Body of a four-wheel robot car, used indoors; 100 a year. Datum: centre on the ground, x forward, y left, z up, mm.
- Four upright gearmotors: axles x ±48, z 32; inner faces y ±24.5, each with a 9 mm ring round the shaft, which stands out 9 into the body, the right ones also with a 4 mm peg 11 above the shaft; M3 holes 17.5 apart, 20.5 above the axle.
- Deck legs, 43 over their outsides, share the inner motor screws.
- Battery holder 77 × 41 × 20, screws 52 apart; door below, screws 88 apart; both centred on x −5.5.
- Controller holes: (16.5, 24.1), (15.3, −24.1), (−35.5, 19), (−35.5, −8.9). No room for screw heads at the first two. Pins hang 1.9.
- Scoops at x ±63.5: holes at y ±9.3 and ±15.3, z 27.5; they lean on the corners up to z 46, and bring 100 N inward.
- Rocker switch, cut-out 19.4 × 13, pressed from above in front.
- Fuse holder 16 × 7 and battery socket 10.2 × 5.2, wired beforehand, at the rear.
- Radio 37.3 × 15.5, taped to the floor on the left, centred on (−1.3, 33).
- 30 N from a finger on the floor's edge.

So many seats at 100 a year point to one filament print. I choose PETG, printed floor down. The holder sets the core: a tunnel 43 wide with a 3 mm roof, from which the holder hangs, over a 78 mm hatch. Its side walls rise into four 3 mm motor walls, with clearance holes for the motors' rings and pegs.

The controller stands 2.5 above the roof, so its pins clear by 0.6. The rear holes get threaded inserts, the front ones plain pegs.

Each end wall is 4 thick, with two pegs and two inserts for the scoop. Its corners rise to z 46 as ears where the scoop leans. The switch shelf is 4 thick, thinned to 1.6 where the switch snaps in. The rear rack has open slots, so the wired harness drops in from above. Roof and shelf need supports, which come out through hatch and front bay.

The floor is 3 thick, but only 1.8 in its side recesses, so the finger load there needs a test.

The part in FreeCAD (millimetres):

```python
"""Chassis. Floor, battery tunnel, four motor walls, two end walls and the switch's shelf in one print."""

import FreeCAD as App
import Part
from FreeCAD import Vector

AXLE_X = 48  # half the wheelbase
WHEEL_R = 32
AXLE_Z = WHEEL_R
CORNERS = {"front right": (1, -1), "front left": (1, 1), "rear right": (-1, -1), "rear left": (-1, 1)}
M3_CLEAR = 3.4
SPARE_HOLE = 3.2
INSERT_D = 4  # seat of an M3 heat-set insert
BOSS_D = 8
NUT_FLATS, NUT_T = 5.5, 2.4  # ISO 4032 M3
LEAD_IN = 0.4
CASE_T = 18.8
CASE_LOW = 11
MOUNT_PITCH, MOUNT_Z = 17.5, 20.5
RING_D = 9
PEG_D, PEG_H, PEG_Z = 4, 1.8, 11
FLOOR_T = 3
FLOOR_TOP = AXLE_Z - CASE_LOW
FLOOR_LOW = FLOOR_TOP - FLOOR_T
WALL_IN, WALL_T, WALL_L, WALL_TOP = 21.5, 3, 23, 58
WALL_OUT = WALL_IN + WALL_T
WALL_X0, WALL_X1 = AXLE_X - WALL_L / 2, AXLE_X + WALL_L / 2
FLOOR_Y = WALL_OUT + CASE_T
SCREW_Z = AXLE_Z + MOUNT_Z
INNER_SCREW_X, OUTER_SCREW_X = AXLE_X - MOUNT_PITCH / 2, AXLE_X + MOUNT_PITCH / 2
LEDGE = 6  # under each gearbox
END_T, END_TOP = 4, 37
END_X = WALL_X1 + END_T
EAR_TOP = 46  # the end walls' corners rise and widen behind the scoops' buttresses
ROOF_LOW, ROOF_TOP, ROOF_X0, ROOF_X1 = 39.5, 42.5, -40, 42
TAB_X, TAB_W, TAB_Y = 9.5, 8, 51.5
RECESS_L, RECESS_W, RECESS_DEPTH = 30, 17, 1.2
POST_L, POST_W, POST_TOP = 8.3, 8.2, 61
RELIEF_X, RELIEF_TOP, RELIEF_DEPTH = -46.2, 41.8, 0.6  # in the left wall, round the holder's end
CHANNEL_Y, CHANNEL_W, CHANNEL_DEPTH, CHANNEL_END = 10, 7, 1.8, 35  # for the switch leads
DOOR_SCREW_X = 44
NOTCH_L, NOTCH_W = 6.5, 5  # in the hatch, for the holder's leads
SCOOP_T = 2
POCKET_X = END_X + SCOOP_T
SCOOP_HOLE_Z = 27.5
SCOOP_SCREW_Y = 15.3
SCOOP_PEG_Y = 9.3
SCOOP_PEG_D = 3
DECK_X = 43.3
HOLDER_X = -5.5
HOLDER_L = 77
HOLDER_SCREW_X = 26
CELL_PITCH = 20
SWITCH_X, SWITCH_Y, SWITCH_Z = 52.7, 7, 48  # faces up in the front bay, guarded by deck and scoop
SWITCH_CUT = (19.4, 13)
SWITCH_PANEL = 1.6
SHELF_T, SHELF_EDGE = 4, 1.6
RACK_Z, RACK_WALL, RACK_SLOT, RACK_PLAY = 30, 1.6, 3, 0.15  # seats of the fuse holder and the battery socket in the rear bay
FUSE_HOLDER, FUSE_PITCH, FUSE_Y = (16, 7, 12), 8, 11
XT_W, XT_T, XT_PITCH, XT_Y = 10.2, 5.2, 5, -5.5  # XT30U
FUSE_X, XT_X = FUSE_HOLDER[1] / 2 - WALL_X1, XT_T / 2 + RACK_PLAY - WALL_X1
RADIO_AT = (-1.3, 33)
RADIO_L = 37.3
BOARD_T = 1.6
PITCH = 2.54
TAIL_ROOM = 2.5
UNO_FRONT, UNO_L, UNO_W, UNO_TAB = 30.5, 68.58, 53.34, 2.54
UNO_Z = ROOF_TOP + TAIL_ROOM
UNO_TOP = UNO_Z + BOARD_T
UNO_ROW = UNO_W / 2 - PITCH
UNO_REAR = UNO_FRONT - UNO_L + UNO_TAB
UNO_PEGS = [(UNO_FRONT - 14, UNO_ROW), (UNO_FRONT - 15.2, -UNO_ROW)]
UNO_SCREWS = [(UNO_REAR, 19), (UNO_REAR, -8.9)]
UNO_PEG_D, UNO_SEAT_D = 2.9, 4.6
UNO_PLAY = 0.5
UNO_LIFT = 2


def block(x0, x1, y0, y1, z0, z1):
    """A box between its faces."""
    corner = Vector(min(x0, x1), min(y0, y1), min(z0, z1))
    return Part.makeBox(abs(x1 - x0), abs(y1 - y0), abs(z1 - z0), corner)


def rod_z(d, x, y, z0, z1):
    return Part.makeCylinder(d / 2, abs(z1 - z0), Vector(x, y, min(z0, z1)))


def rod_y(d, x, z, y0, y1):
    return Part.makeCylinder(d / 2, abs(y1 - y0), Vector(x, min(y0, y1), z), Vector(0, 1, 0))


def rod_x(d, y, z, x0, x1):
    return Part.makeCylinder(d / 2, abs(x1 - x0), Vector(min(x0, x1), y, z), Vector(1, 0, 0))


def circles(shape):
    return [e for e in shape.Edges if isinstance(e.Curve, Part.Circle)]


chassis = block(-END_X, END_X, -WALL_OUT - LEDGE, WALL_OUT + LEDGE, FLOOR_LOW, FLOOR_TOP)
chassis = chassis.fuse([
    block(-WALL_X0, WALL_X0, -FLOOR_Y, FLOOR_Y, FLOOR_LOW, FLOOR_TOP),
    block(-TAB_X - TAB_W / 2, -TAB_X + TAB_W / 2, -TAB_Y, TAB_Y, FLOOR_LOW, FLOOR_TOP),
    block(TAB_X - TAB_W / 2, TAB_X + TAB_W / 2, -TAB_Y, TAB_Y, FLOOR_LOW, FLOOR_TOP),
]).removeSplitter()
roots = [e for e in chassis.Edges if e.BoundBox.ZLength > 1
         and abs(abs(e.CenterOfMass.y) - FLOOR_Y) < 0.01 and abs(e.CenterOfMass.x) < 2 * TAB_X]
chassis = chassis.makeFillet(1.5, roots)
hole_y = (FLOOR_Y + TAB_Y) / 2
chassis = chassis.cut([rod_z(SPARE_HOLE, sx * TAB_X, sy * hole_y, FLOOR_LOW, FLOOR_TOP) for sx in (1, -1) for sy in (1, -1)])

# Side walls, rising into the motor walls
walls = []
for sy in (1, -1):
    walls.append(block(-WALL_X1, WALL_X1, sy * WALL_IN, sy * WALL_OUT, FLOOR_TOP, ROOF_TOP))
    for sx in (1, -1):
        walls.append(block(sx * WALL_X0, sx * WALL_X1, sy * WALL_IN, sy * WALL_OUT, ROOF_TOP, WALL_TOP))
chassis = chassis.fuse(walls).removeSplitter()
chassis = chassis.cut(block(RELIEF_X, ROOF_X0, WALL_IN, WALL_IN + RELIEF_DEPTH, FLOOR_TOP, RELIEF_TOP))
chassis = chassis.fuse(block(ROOF_X0, ROOF_X1, -WALL_IN, WALL_IN, ROOF_LOW, ROOF_TOP)).removeSplitter()
corners = [e for e in chassis.Edges if e.BoundBox.ZLength > 1
           and abs(e.CenterOfMass.x + WALL_X0) < 0.01 and abs(abs(e.CenterOfMass.y) - WALL_IN) < 0.01]
chassis = chassis.makeChamfer(LEAD_IN, corners)  # room for the controller's rear screw
# Notch in the rear left wall for the corner of the Arduino Uno R3's rear tab
chassis = chassis.cut(block(UNO_REAR - UNO_TAB - UNO_PLAY, -WALL_X0, WALL_IN, WALL_OUT, UNO_Z - UNO_PLAY, UNO_TOP + UNO_LIFT + UNO_PLAY))
chassis = chassis.fuse(block(-WALL_X1, POST_L - WALL_X1, -WALL_IN, POST_W - WALL_IN, FLOOR_TOP, POST_TOP))
chassis = chassis.cut(rod_z(3, 3.5 - WALL_X1, POST_W / 2 - WALL_IN, POST_TOP - 4.5, POST_TOP))  # blind hole in the post

# End walls. Two pegs and two screws fill each scoop's four holes
ends = []
for sx in (1, -1):
    ends.append(block(sx * WALL_X1, sx * END_X, -WALL_OUT, WALL_OUT, FLOOR_TOP, END_TOP))
    for sy in (1, -1):
        ends.append(block(sx * WALL_X1, sx * END_X, sy * WALL_IN, sy * (WALL_OUT + LEDGE), FLOOR_TOP, EAR_TOP))
        ends.append(rod_x(SCOOP_PEG_D, sy * SCOOP_PEG_Y, SCOOP_HOLE_Z, sx * END_X, sx * (POCKET_X - 0.2)))
chassis = chassis.fuse(ends).removeSplitter()
chassis = chassis.makeChamfer(LEAD_IN, [e for e in circles(chassis) if abs(e.Curve.Center.x) > POCKET_X - 0.3])

# TT gearmotor faces: pilot for the shaft's ring, two screws, and on the right the peg
holes = []
for sx, sy in CORNERS.values():
    holes.append(rod_y(RING_D + 0.5, sx * AXLE_X, AXLE_Z, sy * WALL_IN, sy * WALL_OUT))
    for x in (INNER_SCREW_X, OUTER_SCREW_X):
        holes.append(rod_y(M3_CLEAR, sx * x, SCREW_Z, sy * (WALL_IN - 5), sy * WALL_OUT))
    if sy < 0:
        holes.append(rod_y(PEG_D + 0.5, sx * AXLE_X, AXLE_Z + PEG_Z, -WALL_OUT, PEG_H + 0.2 - WALL_OUT))
chassis = chassis.cut(holes).removeSplitter()
rings = [e for e in circles(chassis) if e.Curve.Radius > RING_D / 2 and abs(e.Curve.Center.y) > WALL_OUT - 0.1]
chassis = chassis.makeChamfer(LEAD_IN, rings)
chassis = chassis.cut(block(-WALL_X1, 3.4 - OUTER_SCREW_X, -WALL_IN, NUT_T + 0.3 - WALL_IN, SCREW_Z - NUT_FLATS / 2 - 0.15, SCREW_Z + NUT_FLATS / 2 + 0.15))  # nut slot in the post

# Recesses in the floor's wings; the left one takes the radio
chassis = chassis.cut([
    block(-RECESS_L / 2, RECESS_L / 2, -WALL_OUT, -WALL_OUT - RECESS_W, FLOOR_TOP - RECESS_DEPTH, FLOOR_TOP),
    block(RADIO_AT[0] - RADIO_L / 2 - 0.5, RADIO_AT[0] + RADIO_L / 2 + 0.5, WALL_OUT, WALL_OUT + RECESS_W, FLOOR_TOP - RECESS_DEPTH, FLOOR_TOP),
])

# Battery hatch with notches for the holder's leads, and seats for the door's and the holder's inserts
hatch = HOLDER_L / 2 + 0.5
chassis = chassis.cut(block(HOLDER_X - hatch, HOLDER_X + hatch, -WALL_IN, WALL_IN, FLOOR_LOW, FLOOR_TOP))
for y in (-CELL_PITCH / 2, CELL_PITCH / 2):
    chassis = chassis.cut(block(HOLDER_X - hatch - NOTCH_L, HOLDER_X - hatch, y - NOTCH_W / 2, y + NOTCH_W / 2, FLOOR_LOW, FLOOR_TOP))
for sx in (1, -1):
    chassis = chassis.fuse(rod_z(BOSS_D, HOLDER_X + sx * DOOR_SCREW_X, 0, FLOOR_TOP, FLOOR_TOP + 2))
    chassis = chassis.cut([
        rod_z(INSERT_D, HOLDER_X + sx * DOOR_SCREW_X, 0, FLOOR_LOW, FLOOR_TOP + 2),
        rod_z(INSERT_D, HOLDER_X + sx * HOLDER_SCREW_X, 0, ROOF_LOW, ROOF_TOP),
    ])
chassis = chassis.removeSplitter()

# Arduino Uno hole pattern: screws in the rear holes, pegs in the front ones, where no head has room
for x, y in UNO_SCREWS:
    chassis = chassis.fuse(rod_z(BOSS_D - 1, x, y, ROOF_TOP, UNO_Z))
    chassis = chassis.cut(rod_z(INSERT_D, x, y, ROOF_LOW, UNO_Z))
for x, y in UNO_PEGS:
    chassis = chassis.fuse([
        Part.makeCone(0.3, UNO_SEAT_D / 2, UNO_SEAT_D / 2, Vector(x, y, ROOF_TOP - UNO_SEAT_D / 2)),
        rod_z(UNO_SEAT_D, x, y, ROOF_TOP, UNO_Z),
        rod_z(UNO_PEG_D, x, y, ROOF_TOP, UNO_TOP),
    ])
chassis = chassis.removeSplitter()
chassis = chassis.makeChamfer(LEAD_IN, [e for e in circles(chassis) if abs(e.Curve.Center.z - UNO_TOP) < 0.01])
for x, y in ((27.5, -22), (27.5, 2), (-13, -20), (-13, 19)):  # rests under the controller, where its button and sockets are pressed
    chassis = chassis.fuse(rod_z(3, x, y, ROOF_TOP, UNO_Z))
chassis = chassis.removeSplitter()

# Channel for the switch leads, open from above and to the front bay
chassis = chassis.cut(block(ROOF_X0, ROOF_X1, CHANNEL_Y - CHANNEL_W / 2, CHANNEL_Y + CHANNEL_W / 2, ROOF_TOP - CHANNEL_DEPTH, ROOF_TOP))
chassis = chassis.cut(block(CHANNEL_END, ROOF_X1, CHANNEL_Y - CHANNEL_W / 2, CHANNEL_Y + CHANNEL_W / 2, ROOF_LOW, ROOF_TOP))

# Front bay: a shelf with the cut-out of the 21 x 15 rocker switch, thinned where it snaps in
shelf_y = SWITCH_Y - SWITCH_CUT[0] / 2 - SHELF_EDGE
chassis = chassis.fuse(block(WALL_X1, END_X, shelf_y, WALL_OUT, END_TOP, SWITCH_Z))
chassis = chassis.fuse(block(DECK_X + 0.5, END_X, shelf_y, WALL_OUT, SWITCH_Z - SHELF_T, SWITCH_Z)).removeSplitter()
switch_x0, switch_x1 = SWITCH_X - SWITCH_CUT[1] / 2, SWITCH_X + SWITCH_CUT[1] / 2
chassis = chassis.cut(block(switch_x0, switch_x1, SWITCH_Y - SWITCH_CUT[0] / 2, SWITCH_Y + SWITCH_CUT[0] / 2, SWITCH_Z - SHELF_T, SWITCH_Z))
chassis = chassis.cut(block(switch_x0, switch_x1, shelf_y, SWITCH_Y + SWITCH_CUT[0] / 2 + SHELF_EDGE, SWITCH_Z - SHELF_T, SWITCH_Z - SWITCH_PANEL))

# Rear bay: seats of the XT30 socket and the fuse holder, slotted so that the wired harness drops in
rack_x = XT_X + XT_T / 2 + RACK_PLAY + RACK_WALL
chassis = chassis.fuse(block(-WALL_X1, rack_x, POST_W - WALL_IN, FUSE_Y + FUSE_HOLDER[0] / 2, FLOOR_TOP, RACK_Z))
chassis = chassis.fuse(block(-WALL_X1, rack_x, POST_W - WALL_IN, FUSE_Y - FUSE_HOLDER[0] / 2 - RACK_PLAY, RACK_Z, END_TOP)).removeSplitter()
for slot in (
    block(XT_X - XT_T / 2 - RACK_PLAY, XT_X + XT_T / 2 + RACK_PLAY, XT_Y - XT_W / 2 - RACK_PLAY, XT_Y + XT_W / 2 + RACK_PLAY, RACK_Z, END_TOP),
    block(XT_X - RACK_SLOT / 2, XT_X + RACK_SLOT / 2, XT_Y - (XT_PITCH + RACK_SLOT) / 2, FUSE_Y, FLOOR_TOP, END_TOP),
    block(FUSE_X - RACK_SLOT / 2, FUSE_X + RACK_SLOT / 2, FUSE_Y - FUSE_PITCH / 2, FUSE_Y + (FUSE_PITCH + RACK_SLOT) / 2, FLOOR_TOP, END_TOP),
    block(XT_X, rack_x, XT_Y - (XT_PITCH + RACK_SLOT) / 2, XT_Y - (XT_PITCH - RACK_SLOT) / 2, FLOOR_TOP, END_TOP),
):
    chassis = chassis.cut(slot)
chassis = chassis.removeSplitter()
for sx, sy in CORNERS.values():  # seats of the scoops' inserts, with room for the screws' tips
    chassis = chassis.cut(rod_x(INSERT_D, sy * SCOOP_SCREW_Y, SCOOP_HOLE_Z, sx * (WALL_X1 - 1), sx * END_X))

result = chassis.removeSplitter()
Part.show(result)
```
